This is the transparent chamber of a vacuum erection device. It has to take a man up to 45 mm across and 170 mm long, and stand 50 kPa of vacuum. A soft collar stretches over its open end: it grips the outside for the first 14 mm from the rim, and has a groove 66 mm across for the first 4 mm. It also covers the rim, 4 mm thick, where it rests against his body, and runs on inside as a soft bell with a 2 mm wall, 63 mm deep from the rim. A silicone hose of 4 mm bore pushes onto the closed end and is pulled off for washing. The user reads length through the wall, in inches to at least 6 and in metric to at least 15 cm, and the marks must survive washing; the maker can't print. We need 50,000 a year.

Acrylic is clear and stiff, and the load is small: 0.05 × 31.8/3 = 0.5 MPa of hoop stress in a 3 mm wall. I mould it along its axis from a one-piece cavity, so no seam crosses the hose nipple or the collar's seat.

That asks for draft. With 1° on the wall, the bore falls from 57.6 mm at the mouth to 51.7 mm at 170 mm, still clear of 45. The collar's bell, stretched round him, makes that 49 mm at most over the first 63 mm, where the bore is at least 55.4 mm. The wall runs 184 mm before the shoulder closes in.

A 4 mm high bead at the rim, 66 mm across, locks into the collar's groove. The nipple tapers from 5.5 mm to a 3.8 mm tip, which enters the 4 mm hose freely before the hose has to stretch. The scales are grooves 0.25 mm deep, formed by two narrow slides: eighths of an inch to 7 inches on one side, millimetres to 180 on the other. The longest ticks mark whole inches and centimetres, and the same slides form a numeral beside each, 3 mm high and 0.25 mm deep. Ticks alone aren't enough to read by: the collar hides the first centimetre, so the first long metric tick is 2 cm, and a user who counts from one reads 10 mm short. The numerals are built of straight strokes with sloping sides, so that the slides draw out of them freely, and they stand on the line of their ticks, clear of the collar.

The ticks count from the collar's face, where his body stops, 4 mm below the rim; counted from the rim, both scales would read 4 mm short. They start at 3/4 inch and 19 mm, which lie 15 mm above the rim, to stay clear of the collar's 14 mm.

The part in CadQuery (millimetres):

```python
"""Cylinder."""

from math import degrees, radians, tan
import cadquery as cq

DRAFT = 1
SLOPE = tan(radians(DRAFT))
TUBE_R, TUBE_WALL, TUBE_H = 31.8, 3, 184
SHOULDER_Z, STEP_Z, NECK_Z = 199, 208, 221
BEAD_R, BEAD_H = 33, 4  # rim bead
INCH, TICK_W, TICK_DEPTH = 25.4, 0.4, 0.25  # the ticks are moulded in, not printed
RIM_Z = 4  # the rim's height over the collar's face, where the user's body stops and the scales count from
FIGURE_H, FIGURE_W, FIGURE_PITCH, FIGURE_AT = 3, 1.6, 2.2, 1.6  # the numerals' figures; the one next to the ticks is centred FIGURE_AT from their ends
STROKES = {  # column and row where a stroke starts, and its run across and up
    "a": (0, 2, 1, 0), "b": (1, 1, 0, 1), "c": (1, 0, 0, 1), "d": (0, 0, 1, 0), "e": (0, 0, 0, 1), "f": (0, 1, 0, 1), "g": (0, 1, 1, 0),
}
FIGURES = ["abcdef", "bc", "abdeg", "abcdg", "bcfg", "acdfg", "acdefg", "abc", "abcdefg", "abcdfg"]  # the strokes of 0 to 9
NIPPLE_D, NIPPLE_TIP, NIPPLE_BORE, NIPPLE_L = 5.5, 3.8, 2.5, 9.5  # plain taper for 4 mm hose, whose bore the tip enters freely
NIPPLE = [(NIPPLE_D / 2, 0.3), (NIPPLE_D / 2 - 0.3, NIPPLE_L - 2), (NIPPLE_TIP / 2, NIPPLE_L), (0, NIPPLE_L)]


def tube_r(z):
    return TUBE_R - z * SLOPE


def rings_at(*heights):
    """Picks the round edges at the given heights."""
    return lambda e: e.geomType() == "CIRCLE" and any(abs(e.Center().z - z) < 0.01 for z in heights)


def make_cylinder_core():
    """The room inside the cylinder."""
    r, top = TUBE_R - TUBE_WALL, NECK_Z + NIPPLE_L
    return (
        cq.Workplane("XZ")
        .polyline([(0, 0), (r, 0), (tube_r(TUBE_H) - TUBE_WALL, TUBE_H)])
        .tangentArcPoint((18.5, SHOULDER_Z - 4.5), relative=False)
        .polyline(
            [(12.5, SHOULDER_Z - 2.5), (10, STEP_Z - 2.5), (6.3, STEP_Z - 2.5), (2.8, NECK_Z - 2),
             (NIPPLE_BORE / 2 + 0.15, NECK_Z - 1), (NIPPLE_BORE / 2, top), (0, top)],
            includeCurrent=True,
        )
        .close()
        .revolve(360, (0, 0, 0), (0, 1, 0))
        .edges()
        .filter(rings_at(SHOULDER_Z - 2.5, STEP_Z - 2.5, NECK_Z - 2))
        .fillet(0.8)
    )


def make_tick(z, length):
    r = tube_r(z)
    return (
        cq.Workplane("YZ")
        .polyline([(-r + TICK_DEPTH, z), (-r - TICK_DEPTH, z + TICK_W), (-r - TICK_DEPTH, z - TICK_W)])
        .close()
        .revolve(degrees(length / r), (0, 0, 0), (0, 1, 0))
    )


def make_figure(digit, z, along, turn=0):
    """One figure, standing on the line of the tick at z. Its sides slope, so that the slide draws out of it."""
    across, up, flare = FIGURE_W - TICK_W, (FIGURE_H - TICK_W) / 2, TICK_W / 4
    r = tube_r(z + up)
    strokes = []
    for column, row, run, rise in [STROKES[name] for name in FIGURES[digit]]:
        w, h = run * across + TICK_W, rise * up + TICK_W
        corner = cq.Vector(column * across - FIGURE_W / 2 - flare, -r - TICK_DEPTH, z + row * up - TICK_W / 2 - flare)
        strokes.append(cq.Solid.makeWedge(w + 2 * flare, 2 * TICK_DEPTH, h + 2 * flare, 2 * flare, 2 * flare, w, h, corner))
    figure = strokes[0].fuse(*strokes[1:])
    return cq.Workplane().newObject([figure]).rotate((0, 0, 0), (0, 0, 1), turn + degrees(along / r))


inches = [make_tick(k * INCH / 8 - RIM_Z, 8 if k % 8 == 0 else 6.5 if k % 4 == 0 else 4.5 if k % 2 == 0 else 3).val() for k in range(6, 57)]
millimetres = [make_tick(k - RIM_Z, 7 if k % 10 == 0 else 4.5 if k % 5 == 0 else 3).mirror("XZ").val() for k in range(19, 181)]
numerals = [make_figure(k, k * INCH - RIM_Z, -FIGURE_AT).val() for k in range(1, 8)]
numerals += [  # centimetres, turned to the other side and not mirrored, so that they read rightly
    make_figure(int(digit), 10 * k - RIM_Z, FIGURE_AT + place * FIGURE_PITCH, 180).val()
    for k in range(2, 19) for place, digit in enumerate(str(k))
]
cylinder = (
    cq.Workplane("XZ")
    .polyline([(0, 0), (BEAD_R - 0.7, 0), (BEAD_R, 0.7), (BEAD_R, BEAD_H - 1), (tube_r(BEAD_H), BEAD_H), (tube_r(TUBE_H), TUBE_H)])
    .tangentArcPoint((19.5, SHOULDER_Z - 1.7), relative=False)
    .polyline(
        [(14.6, SHOULDER_Z), (12, STEP_Z), (8.3, STEP_Z + 0.4), (4.6, NECK_Z), *[(r, NECK_Z + z) for r, z in NIPPLE]],
        includeCurrent=True,
    )
    .close()
    .revolve(360, (0, 0, 0), (0, 1, 0))
    .edges()
    .filter(rings_at(SHOULDER_Z, STEP_Z, NECK_Z))
    .fillet(1.2)
    .edges()
    .filter(rings_at(NECK_Z + NIPPLE[0][1]))
    .fillet(1)
    .cut(make_cylinder_core())
    .cut(cq.Workplane().newObject(inches + millimetres + numerals))
)

result = cylinder
```
